Cables pass through the middle of an outdoor slewing bearing, and rain comes with them. A ring must close the gap between the bearing's turning and fixed rings from above.

- Fixed ring: flat top face at height 0, from 73.5 to 109.4 mm radius. A plug pin lies flush in it, out to 91 mm.
- Turning ring: 111.5 mm inner radius, top at height 6, with a rebate 2.5 mm deep out to 117 mm radius.
- A steel plate covers the turning ring at height 6, from 111 mm radius outward.
- Speed: 0.05 rpm, a few turns a day at most.
- Yearly greasing pushes old grease out here; it must be able to escape.
- IP55, -40 to +60 °C, 5,000 a year.

The plate already closes over the rebate, so it can hold the seal without any fastener. The foot is 3 mm thick in the 2.5 mm rebate, and the plate squeezes it by 0.5 mm.

From there the lip leans inward and down to the fixed ring's face at 100.5 mm radius, clear of the pin. As moulded it reaches 1 mm below that face, so it stays pressed on as it wears. Spray from the middle strikes the lip's upper side and presses it down, while grease from below lifts it and gets out.

It is compression moulded in nitrile, which stands grease. The lip ends in a flat 1 mm wide, which keeps the mould's parting line off the sealing edge. Stiffness at -40 °C needs a test.

The model, in CadQuery:

```python
"""Inner seal. The top plate clamps its foot in the wheel's rebate; its lip runs on the inner ring's face."""

import cadquery as cq

RACE_D = 222
INNER_HIGH = 22
WHEEL_HIGH = 28
LIP_R = 100.5
LIP_PRESS = 1
SEAT_PRESS = 0.5
REBATE_R, REBATE_H = 117, 2.5

INNER_SEAL = [[(LIP_R, -LIP_PRESS), (LIP_R + 0.1, 1.2), (RACE_D / 2 - 1, WHEEL_HIGH - INNER_HIGH + SEAT_PRESS), (REBATE_R, WHEEL_HIGH - INNER_HIGH + SEAT_PRESS)],
              [(LIP_R + 1, -LIP_PRESS), (RACE_D / 2 - 1, WHEEL_HIGH - INNER_HIGH - REBATE_H), (REBATE_R - 1, WHEEL_HIGH - INNER_HIGH - REBATE_H)]]

seal = (
    cq.Workplane("XZ")
    .polyline(INNER_SEAL[0] + INNER_SEAL[1][::-1])
    .close()
    .revolve(360, (0, 0, 0), (0, 1, 0))
)

result = seal
```
